- Outer side member of a small rubber track. It guides the two arms that hold the outer ends of the wheel axles.
- Datum: back plane, mid-length, ground line for heights.
- Arms: 40 mm wide, 5 thick, centred at height 69, outer face 9 mm from the back. They slide lengthwise to tension belt and chain. Axles at ±127; each arm reaches in to 6 mm from mid-length and carries up to 0.8 kN vertically.
- M8 arm bolts at ±57, height 69, with 11.85 mm dowels entering from the back.
- M6 tie bolts at 0 and ±57, height 31.
- 17 mm crankshafts turn at ±37, height 63.
- On the plane 9 mm from the back: belt guides, each on two M4 screws 13 apart, centred at ±71, height 108.5; a cover on four M4 screws at ±41, heights 28 and 110.
- Room: heights 20 to 118, length ±105.
- Outdoors. 3,000 a year.

The arms slide lengthwise, so an extruded section does most of the work. Two 3 mm ribs stand 40.4 mm apart and form the channel in which the 40 mm arms slide. The web behind them is 4 mm, which brings a 5 mm arm flush with the 9 mm seat plane. The top and bottom rails are solid to the full 9 mm, so the M4 screws of guides and cover have thread without inserts.

At 164 mm long, the frame holds each arm over 76 mm. The axle hangs 45 mm beyond its end: 0.8 kN × 45 / 76 adds 0.47 kN to the load on the rib there, about 1.3 kN in all.

After sawing, every hole is drilled from one face in one set-up: 12 mm for the dowels, 17.2 for the cranks, 6.6 for the ties. Then it is anodised.

CAD program (OpenSCAD, mm):

```openscad
// Track frame.

$fn = 96;

ENDS = [-1, 1];
CLEAR_6 = 6.6;
AXLE_Z = 69;
RAIL_Z = 23;
ARM_W = 40;
ARM_T = 5;
ARM_PLAY = 0.4;
RIB_T = 3;
FRAME_L = 164;
FRAME_Y = 192;
FRAME_WEB = 4;
FRAME_TOP_Z = 116;
OUTER_ARM_Y = FRAME_Y + FRAME_WEB;
FRAME_FACE_Y = OUTER_ARM_Y + ARM_T;
STRIP_ZS = [39, 103];
TIE_X = 57;
TIE_Z = 31;
TIE_XS = [-TIE_X, 0, TIE_X];
ARM_BOLT_XS = [TIE_X, -TIE_X];
DOWEL_HOLE = 12;
CRANK_X = 37;
CRANK_Z = 63;
CRANK_D = 17;
CRANK_PLAY = 0.2;
TAB_SCREWS = 13;
TAB_X = 71;
TAB_Z = 108.5;
COVER_SCREWS = 82;
face = FRAME_FACE_Y - FRAME_Y;
eps = 0.01;

// A rectangle between its four edges.
module span(x0, x1, y0, y1, radius = 0) {
    offset(r = radius)
        translate([x0 + radius, y0 + radius])
            square([x1 - x0 - 2 * radius, y1 - y0 - 2 * radius]);
}

// The two ribs between which the axle arms slide.
module arm_ribs(y0, y1) {
    edge = (ARM_W + ARM_PLAY) / 2;
    span(y0, y1, AXLE_Z + edge, AXLE_Z + edge + RIB_T);
    span(y0, y1, AXLE_Z - edge - RIB_T, AXLE_Z - edge);
}

CRANK_HOLES = [for (end = ENDS) [end * CRANK_X, CRANK_Z]];

// x runs outward from the frame's back, y up.
module frame_section() {
    span(0, FRAME_WEB, RAIL_Z + 1, FRAME_TOP_Z - 1);
    span(0, face, RAIL_Z, STRIP_ZS[0], 1);
    span(0, face, STRIP_ZS[1], FRAME_TOP_Z, 1);
    arm_ribs(0, face - 1);
}

TAB_HOLES = [for (end = ENDS, way = [-1, 1]) [end * TAB_X + way * TAB_SCREWS / 2, TAB_Z]];
COVER_HOLES = [for (end = ENDS, way = [-1, 1]) [end * COVER_SCREWS / 2, AXLE_Z + way * COVER_SCREWS / 2]];

module holes(points, d) {
    for (p = points)
        translate([p[0], p[1], -eps])
            cylinder(d = d, h = face + 2 * eps);
}

difference() {
    rotate([0, -90, 0])
        linear_extrude(height = FRAME_L, center = true)
            frame_section();
    holes([for (x = TIE_XS) [x, TIE_Z]], CLEAR_6);
    holes([for (x = ARM_BOLT_XS) [x, AXLE_Z]], DOWEL_HOLE);
    holes(CRANK_HOLES, CRANK_D + CRANK_PLAY);
    holes(concat(TAB_HOLES, COVER_HOLES), 4);
}
```
